Four of these in every robot car, 20,000 a year, hang the two gearboxes under a clear deck of 2.5 mm sheet, whose thickness varies by 10 %. Heights count from the wheel axis: the deck's underside, against which the gearbox must be pushed, is at 11.6 mm, and the gearbox has two M3 holes at ±8.75 mm in a flat side, centred on a slot in the deck 12.2 mm long and 2.9 mm wide, or for the outer two on a notch of that length, open toward the wheel. A knock on the wheel pulls one bracket down with about 45 N; a battery lies 3.8 mm above the deck, a tyre runs 5.6 mm from the gearbox's side, and the car is used indoors by pupils who build it with hand tools.

A flat T does the job, so it can be laser-cut from the same clear acrylic as the deck, with no tool and no bending. Its 12 mm shank drops through the slot or notch and its 16 mm head stays on top. The head is 3 mm high, under the battery. Each shoulder takes half of the 45 N about 1 mm out, which gives 22 / 3.75 = 6 MPa.

The sheet's tolerance decides the holes. If the deck is 0.25 mm thicker or thinner, the bracket hangs 0.25 mm higher or lower, and round 3.4 mm holes would have no play left for the screws. Holes 3.4 mm wide and 4.2 mm high let the gearbox be pushed up first and clamped afterwards. The car's weight then goes straight from gearbox to deck, and not through the clamping.

The shank ends 13.5 mm below the axis, which leaves 2.6 mm of acrylic under the lower hole. Its free corners are rounded to 1.5 mm.

The model, in FreeCAD:

```python
"""Motor bracket. A T whose head bears on the deck; its long holes let the gearbox be pushed up to a sheet of any thickness. The origin is level with the wheel axis."""

import FreeCAD as App
import Part
from FreeCAD import Vector

SHEET = 2.5
BOX_HALF_H = 11.6
M3_HOLE = 3.4
BRACKET_W = 12
BRACKET_BELOW = 13.5
BRACKET_HEAD_W, BRACKET_HEAD_H = 16, 3
FIXING_PITCH, FIXING_SLOT_L = 17.5, 4.2


def slot(y):
    """A long hole along Y, centred on (0, y)."""
    r = M3_HOLE / 2
    h = FIXING_SLOT_L / 2 - r
    a, b = Vector(r, y + h, 0), Vector(-r, y + h, 0)
    c, d = Vector(-r, y - h, 0), Vector(r, y - h, 0)
    wire = Part.Wire([
        Part.Arc(a, Vector(0, y + h + r, 0), b).toShape(),
        Part.LineSegment(b, c).toShape(),
        Part.Arc(c, Vector(0, y - h - r, 0), d).toShape(),
        Part.LineSegment(d, a).toShape(),
    ])
    return Part.Face(wire).extrude(Vector(0, 0, SHEET))


shoulder = BOX_HALF_H + SHEET
stem = Part.makeBox(BRACKET_W, BRACKET_BELOW + shoulder, SHEET,
                    Vector(-BRACKET_W / 2, -BRACKET_BELOW, 0))
head = Part.makeBox(BRACKET_HEAD_W, BRACKET_HEAD_H, SHEET,
                    Vector(-BRACKET_HEAD_W / 2, shoulder, 0))
bracket = stem.fuse(head).removeSplitter()

# upright edges at the foot and at the top of the head
levels = (-BRACKET_BELOW, shoulder + BRACKET_HEAD_H)
corners = [e for e in bracket.Edges
           if abs(e.CenterOfMass.z - SHEET / 2) < 1e-4
           and any(abs(e.CenterOfMass.y - y) < 1e-4 for y in levels)]
bracket = bracket.makeFillet(1.5, corners)

for y in (-FIXING_PITCH / 2, FIXING_PITCH / 2):
    bracket = bracket.cut(slot(y))

result = bracket
Part.show(result)
```
